A round head carrying an electrode, a stirrer and a dosing tip hangs in this holder, which rides up and down beside a column. Datum: the head's axis and the underside of its flange; x right, y back, z up.

Interfaces and needs:
- Head: 35.9 mm across, 31 mm long, with a 40 mm flange that rests on the holder. It is changed by hand, without tools, and clamped with an M4 x 16 thumb screw from behind.
- Carrier plate: its face is x = -15.5, from y = 15 to 33 and down to z = -20. Two countersunk M3 screws come through it at y = 26, z = -5 and -15, and reach 7 mm in.
- The column's side is at x = -21.5, behind y = -1. The holder moves past it.
- Load: 5 N on the head's axis.
- Drips of acid, alkali and titrant.
- One per machine, 250 a year.

The column leaves 21.5 mm beside the head's axis, and the head takes 18. A ring of 41 mm outside and 36 mm inside gives a 2.5 mm wall and passes the column with 1 mm to spare.

A tang runs from the ring back to y = 33 and lies with its left side on the carrier plate. Its rear face takes the thumb screw, which has 15 mm of thread before it meets the head. The M3 threads are 9 mm deep and end short of the thumb screw's hole.

The load acts 26 mm in front of the M3 screws, which are 10 mm apart: 5 x 26/10 = 13 N across each, little for screws in plastic. The holder is 20 mm high, as far as the plate reaches down.

I chose white polypropylene, bore and outline milled in one set-up. It doesn't rust under drips, and it stands dilute acids and alkalis. Acetal is stiffer, but strong acids attack it, so in acetal the holder would miss the need to stand drips of acid. 13 N on 3 x 7 mm of screw is 0.6 MPa, little for polypropylene too. Radii of 3.2 mm blend ring and tang, and a small chamfer leads the head in.

CAD program (CadQuery, mm):

```python
"""Head holder."""

import cadquery as cq

PITCH = {3: 0.5, 4: 0.7, 5: 0.8, 6: 1}
LEAD_IN = 0.4
COLUMN_RIGHT = 46
SLOT_COVER_T = 2.5
FIN_X = COLUMN_RIGHT + SLOT_COVER_T + 1
SLIDER_PLATE_T = 5
SLIDER_PLATE_W = 18
HEAD_X = 70
HEAD_Y = -24
HOLDER_D, HOLDER_H, HOLDER_TANG, HOLDER_SCREW_Y, HOLDER_SCREW_Z = 41, 20, 6, 2, (-5, -15)
HEAD_D = 36


def tapped(body, plane, points, size, depth):
    """Blind threads, drilled three pitches deeper."""
    return (
        body.copyWorkplane(plane)
        .pushPoints(points)
        .hole(size, depth)
        .copyWorkplane(plane)
        .pushPoints(points)
        .hole(size - PITCH[size], depth + 3 * PITCH[size])
    )


left, rear = FIN_X + SLIDER_PLATE_T - HEAD_X, SLIDER_PLATE_W / 2 - HEAD_Y

# white polypropylene: acid drips would attack acetal
tang = (
    cq.Workplane("XY")
    .moveTo((left + HOLDER_TANG) / 2, rear / 2)
    .rect(HOLDER_TANG - left, rear)
    .extrude(-HOLDER_H)
)
holder = (
    cq.Workplane("XY")
    .circle(HOLDER_D / 2)
    .extrude(-HOLDER_H)
    .union(tang)
    .edges("|Z")
    .edges(cq.selectors.BoxSelector((left - 1, 5, -HOLDER_H), (HOLDER_TANG + 1, rear - 1, 0)))
    .fillet(3.2)
)
holder = holder.copyWorkplane(cq.Workplane("XY")).cskHole(HEAD_D, HEAD_D + 2 * LEAD_IN, 90)
holder = tapped(
    holder,
    cq.Workplane("ZY", origin=(left, 0, 0)),
    [(z, HOLDER_SCREW_Y - HEAD_Y) for z in HOLDER_SCREW_Z],
    3,
    9,
)
holder = holder.copyWorkplane(cq.Workplane("ZX", origin=(0, rear, -HOLDER_H / 2))).hole(
    4, rear - HEAD_D / 2 + 1
)  # for the thumb screw

result = holder
```
